A torch lead enters a cabinet through a gland in the rear panel. Just inside, a pair of plastic jaws grips its cable and two wires. Design what holds the jaws.

All sizes are from the gland's axis and the panel's inner face:
- The panel is 1.2 mm steel with a 28.8 hole. The gland's 28.3 thread reaches 10 mm in from the panel's outer face, and its locknut is 35 across flats and 6 thick.
- The closed jaws are 12 thick, 20 long and 29 wide over their ears, with two M3 screws 22 apart.
- A 6 mm air hose must pass beside the jaws.
- Vent slots start 27 mm to the right, a panel flange stands 30 mm to the left, and a union nut reaches up to 27 mm below the axis.
- If the lead's slack is ever used up, the jaws take a 100 N pull along it.
- 500 a year.

The gland's own locknut can clamp the bracket, so the bracket starts as a plate round the gland with a 29.3 mm hole, 0.5 mm wider than the panel's to allow for misplacement. Panel, 1.52 mm plate and nut take 8.7 of the 10 mm of thread. Spot welds keep the bracket from turning with the nut.

One fold turns a 55 mm leg inward. Its face lies 23 mm from the axis, where the nut's corners, at 20.2 mm, still turn freely and the vents stay open. The jaws sit 45 mm in, so the wires can fan out first. They reach back only to 11 mm from the axis, which leaves the middle to the hose.

A 100 N pull acts 6.8 mm from the leg's middle. Across the two nut holes this gives 680/12.2 = 56 MPa, low for DC01. M3 clinch nuts let the jaws be screwed on from one side. The steel is laser cut, folded, and coated with the chassis.

CAD program (build123d, mm):

```python
"""Lead bracket. About the axis of the cabinet's gland; its long leg carries the jaws."""

from build123d import *

LEFT = (-1, 0, 0)
FRONT = (0, 1, 0)
SIDES = (1, -1)
CUT = Mode.SUBTRACT
CLINCH_HOLE = {3: 4.2, 4: 5.4}
SHEET, BEND_R, SEAM = 1.21, 2, 0.5
GLAND_HOLE = 28.8
JAW_SCREW_PITCH = 22
LEAD_BRACKET_T, LEAD_BRACKET_W, LEAD_BRACKET_L, LEAD_BRACKET_REACH, LEAD_BRACKET_SEAT = 1.52, 40, 55, 23, 45


def facing(origin, way):
    """A place whose z points along way."""
    return Plane(origin, z_dir=way).location


def drill(d, start, way, depth, mode=CUT):
    """A hole, or a boss, from start along way."""
    with Locations(facing(start, way)):
        Cylinder(d / 2, depth, align=(Align.CENTER, Align.CENTER, Align.MIN), mode=mode)


def folded(plane, *corners, t=SHEET, r=BEND_R):
    """The section of a folded sheet, from the corners of its outer face, taken anticlockwise."""
    outer = [Vector(c) for c in corners]
    normals = [(b - a).normalized().rotate(Axis.Z, 90) for a, b in zip(outer, outer[1:])]
    shifts = [normals[0], *(a + b for a, b in zip(normals, normals[1:])), normals[-1]]
    inner = [p + s * t for p, s in zip(outer, shifts)]
    with BuildSketch() as sketch:
        Polygon(*outer, *inner[::-1], align=None)
        for face, radius in ((inner, r), (outer, r + t)):
            fillet([sketch.vertices().sort_by_distance(corner)[0] for corner in face[1:-1]], radius)
    return plane * sketch.sketch


back = LEAD_BRACKET_REACH + LEAD_BRACKET_T
with BuildPart() as bracket:
    extrude(folded(Plane.XY, (-LEAD_BRACKET_W / 2, 0), (back, 0), (back, LEAD_BRACKET_L), t=LEAD_BRACKET_T), LEAD_BRACKET_W / 2, both=True)
    fillet(bracket.edges().filter_by(Axis.X).group_by(Axis.Y)[-1] + bracket.edges().filter_by(Axis.Y).group_by(Axis.X)[0], 4)
    drill(GLAND_HOLE + SEAM, (0, 0, 0), FRONT, LEAD_BRACKET_T)
    for s in SIDES:
        drill(CLINCH_HOLE[3], (back, LEAD_BRACKET_SEAT, s * JAW_SCREW_PITCH / 2), LEFT, LEAD_BRACKET_T)

result = bracket.part
```
